- Turns a crankshaft's rotation into the sway of a robot's tail.
- Shaft seat: 4.23 mm across and about 4.2 mm long, ending at a 4.8 mm shoulder. The piece stays on for good.
- Rod: acetal, 3 mm thick, with a 9 mm bore, its middle 3 mm from the shoulder. The far end of the rod pushes the tail 9.5 mm beside its pivot.
- Wanted sway: 7 to 9° each way.
- A fixed wall 4.8 mm from the shoulder keeps the rod from leaving on that side. Nothing holds it on the other.
- Rod force up to about 6 N at 45 rpm, greased, indoors; 2 a year.

The sway fixes the throw: 9.5 mm × sin 7.9° = 1.3 mm, so the bore lies 1.3 mm off the centre of the running face.

That face is 8.94 mm across, a free fit in the rod's 9 mm eye. The wall beside the bore is then 4.47 - 1.3 - 2.12 = 1.05 mm at its thinnest, too thin for a sure press on the shaft. A 4.2 mm bore on the 4.23 mm seat would stretch the brass by about 0.03 / 4.2 = 0.7%, and it yields at about 0.3%. A 4.22 mm bore would press lightly, but the reamed bore and the turned seat can each be 0.01 mm out, which makes it 0.03 mm again or leaves nothing that presses. So the bore is 4.24 mm, a slip fit. At its tightest it is 0.01 mm under the seat and stretches the brass by 0.24%; at its loosest it has 0.03 mm of room. The seat is degreased and gets a drop of retaining compound, which fills that room and at 10 MPa in shear holds 10 MPa × π × 4.2 mm × 4 mm × 2.1 mm = 1.1 N m by itself. The piece is held against the shoulder until the compound sets. With only 6 N × 1.3 mm = 8 mN m to carry, the piece needs no key.

An 11 mm flange, 1.4 mm thick, stops the rod on the side with no wall. It leaves 3.2 mm of running face for the 3 mm rod. The whole piece is 4.6 mm long and stays 0.2 mm off the fixed wall.

Free-cutting brass runs well against acetal. It is turned from 12 mm bar, and the off-centre bore is reamed in a jig.

CAD program (build123d, mm):

```python
"""Eccentric."""

from build123d import *

EASE = 0.2
TAIL_THROW = 1.3
SHEAVE_D = 8.94
SHEAVE_Y = (6.5, 11.1)
SHEAVE_FLANGE = (11, 1.4)
SHEAVE_SEAT = 4.24  # slips on the shaft's 4.23 seat; retaining compound holds it
BELOW = (0, 0, -1)
ON_BASE = (Align.CENTER, Align.CENTER, Align.MIN)


def post(spots, d, z0, z1, mode=Mode.ADD):
    """Upright cylinders, or holes."""
    with Locations(*[(x, y, z0) for x, y in spots]):
        Cylinder(d / 2, z1 - z0, align=ON_BASE, mode=mode)


def lead_in(at, outward, d, size=0.3, mode=Mode.SUBTRACT):
    """A chamfer at the mouth of a bore."""
    with Locations(Plane(at, z_dir=outward).offset(-size)):
        Cone(d / 2, d / 2 + size, size, align=ON_BASE, mode=mode)


long = SHEAVE_Y[1] - SHEAVE_Y[0]
with BuildPart() as part:
    post([(0, 0)], SHEAVE_D, 0, long)
    chamfer(part.edges().sort_by(Axis.Z)[-1], 0.2)
    post([(0, 0)], SHEAVE_FLANGE[0], 0, SHEAVE_FLANGE[1])
    post([(-TAIL_THROW, 0)], SHEAVE_SEAT, 0, long, Mode.SUBTRACT)
    lead_in((-TAIL_THROW, 0, 0), BELOW, SHEAVE_SEAT, EASE)

result = part.part
```
